- Ten a year are needed to hold a circuit board upright in the base of a mobile robot, beside the battery.
- Datum: a point on the steel floor plate; x points to the robot's outer skin, y to the back, z up.
- The board measures 160 x 80 mm, with its long side upright and its middle at z = 97. It looks toward -x, and its back lies at x = -8.
- It has six 3.2 mm holes: 75 above, 75 below and level with its middle, each at y = ±35.
- Pushing in a plug presses toward +x with about 30 N, at most 167 mm up.
- Room: the plate ends at x = 35, and its corner rounds off (R50) beyond y = 23. A relay stands at y = -54. A deck closes the top at z = 213.
- The floor screws are driven from above, with the board already mounted.

This is an angle, so I laser-cut it from 3 mm aluminium 5052-H32, which bends without cracking, and fold it once to a 3 mm inside radius.

The upright is 86 mm wide and 180 high, so it reaches 3 mm past the board at the sides and top. Its face lies at x = 0, which leaves 8 mm for spacers behind the board. The six board holes are tapped M3 in the sheet; 3 mm gives six turns of thread, enough for a light board and no loose nuts.

The foot turns away from the board and is 26 mm long. Its two 5.5 mm holes at x = 17 are therefore open to a key from above, and it stays on the plate's rounded corner.

The hardest load is plugging in: 30 x 167 / (86 x 3² / 6) = 39 MPa at the bend, far below yield.

The part in CadQuery (millimetres):

```python
"""Power bracket."""

import cadquery as cq

UP = (0, 0, 1)
LEFT = (-1, 0, 0)
CLEAR = {3: 3.4, 4: 4.5, 5: 5.5, 6: 6.6, 8: 9.0}


def pair(x, y):
    return [(x, y), (-x, y)]


def four(x, y):
    return pair(x, -y) + pair(x, y)


MOUNT_T = 3
POWER_BOARD, POWER_HOLES = (160, 80), four(75, 35) + [(0, -35), (0, 35)]
POWER_H = 97
POWER_FEET = [(17, -30), (17, 30)]

POWER_MOUNT = cq.Plane(origin=(0, 0, POWER_H), xDir=UP, normal=LEFT)

length, width = POWER_BOARD
top = POWER_H + length / 2 + 3
bend = 2 * MOUNT_T  # outside radius

part = (
    cq.Workplane("XZ")
    .moveTo(0, top)
    .lineTo(0, bend)
    .tangentArcPoint((bend, 0), relative=False)
    .lineTo(26, 0)
    .lineTo(26, MOUNT_T)
    .lineTo(bend, MOUNT_T)
    .tangentArcPoint((MOUNT_T, bend), relative=False)
    .lineTo(MOUNT_T, top)
    .close()
    .extrude((width + 6) / 2, both=True)
)

feet = cq.Workplane("XY").pushPoints(POWER_FEET).circle(CLEAR[5] / 2).extrude(MOUNT_T)
board_holes = cq.Workplane(POWER_MOUNT).pushPoints(POWER_HOLES).circle(3 / 2).extrude(-MOUNT_T)

result = part.cut(feet).cut(board_holes)
```
